- Closes the rear of a strain-wave reducer in a robot joint and supports its input shaft.
- Datum: the rear face of the reducer's fixed ring, depths to the rear.
- Ring: 60 mm outside, with a 47.98 mm pilot standing 1.5 mm proud; six screws M3 on a 54 mm circle pass through carrier and ring.
- Input shaft: 6802 bearing (15 x 24 x 5 mm), 2.5 to 7.5 mm deep. Its 32 mm flange reaches 2 mm deep; behind the bearing a 17.5 mm sleeve continues.
- A bevel pinion, 16.8 mm across its tips, lies crosswise with its axis 17.5 mm deep.
- The whole slides through a 62 mm bore.
- Dry, greased, light gear loads. 30 a year.

The pinion's teeth come to within 9.1 mm of the datum. That sets the thickness: 8.5 mm, with 0.6 mm to spare.

A 48 mm recess, 2.5 mm deep, does two jobs. It centres the carrier on the ring's pilot, and it gives the shaft's flange room to turn, 0.5 mm clear of the floor.

The bearing's seat follows, 23.99 mm for a light press because the ring is thin. A 1 mm lip with a 21 mm bore stops the outer ring and clears the 17.5 mm sleeve.

Recess and seat open to the same side, so both are turned in one chucking before the part is parted from 6061 bar. The six 3.4 mm holes are drilled afterwards. At 60 mm outside it passes the 62 mm bore with 1 mm all round.

The model, in build123d:

```python
"""Bearing carrier. z = 0 is the pinion's axis; the datum, the ring's rear face, is at z = 17.5, and depths run toward -z."""

import math
from build123d import *

CLEARANCE = {2: 2.4, 3: 3.4, 4: 4.5, 5: 5.5, 6: 6.6}
TIGHT = 0.02
SPLINE_BOLTS = 27
CARRIER_Z = 9
SPLINE_Z = 17.5
REAR_BEARING = 10
SEAT_27, SEAT_24, SEAT_18 = (d - TIGHT / 2 for d in (27, 24, 18))  # M6 for thin bearings; the 6802 here takes SEAT_24
CARRIER = [(21, CARRIER_Z), (60, CARRIER_Z, 0.5), (60, SPLINE_Z, 0.3), (48, SPLINE_Z, 0.3), (48, REAR_BEARING + 5), (SEAT_24, REAR_BEARING + 5, 0.3), (SEAT_24, REAR_BEARING), (21, REAR_BEARING)]


def chamfered(corners):
    """The corners of a half section as points of the XZ plane, chamfers cut."""
    spots, points = [Vector(c[0] / 2, 0, c[1]) for c in corners], []
    for k, corner in enumerate(corners):
        near = (spots[k - 1], spots[(k + 1) % len(spots)])
        points += [spots[k] + (p - spots[k]).normalized() * corner[2] for p in near] if len(corner) > 2 else [spots[k]]
    return points


def half_section(corners):
    return Face(Wire.make_polygon(chamfered(corners)))


def cut_round(corners):
    add(Solid.revolve(half_section(corners), 360, Axis.Z), mode=Mode.SUBTRACT)


def plain_hole(d, depth, above=0):
    cut_round([(0, above), (d, above), (d, -depth), (0, -depth)])


def polar(radius, count, start=0):
    return [(radius * math.cos(a), radius * math.sin(a)) for a in (math.radians(start + 360 * k / count) for k in range(count))]


def at(z, spots, below=False):
    return [Location((x, y, z), (180 * below, 0, 0)) for x, y in spots]


SPLINE_SCREWS = polar(SPLINE_BOLTS, 6, 30)

with BuildPart() as carrier:
    revolve(half_section(CARRIER), Axis.Z)
    with Locations(at(SPLINE_Z, SPLINE_SCREWS)):
        plain_hole(CLEARANCE[3], SPLINE_Z - CARRIER_Z)

result = carrier.part
```
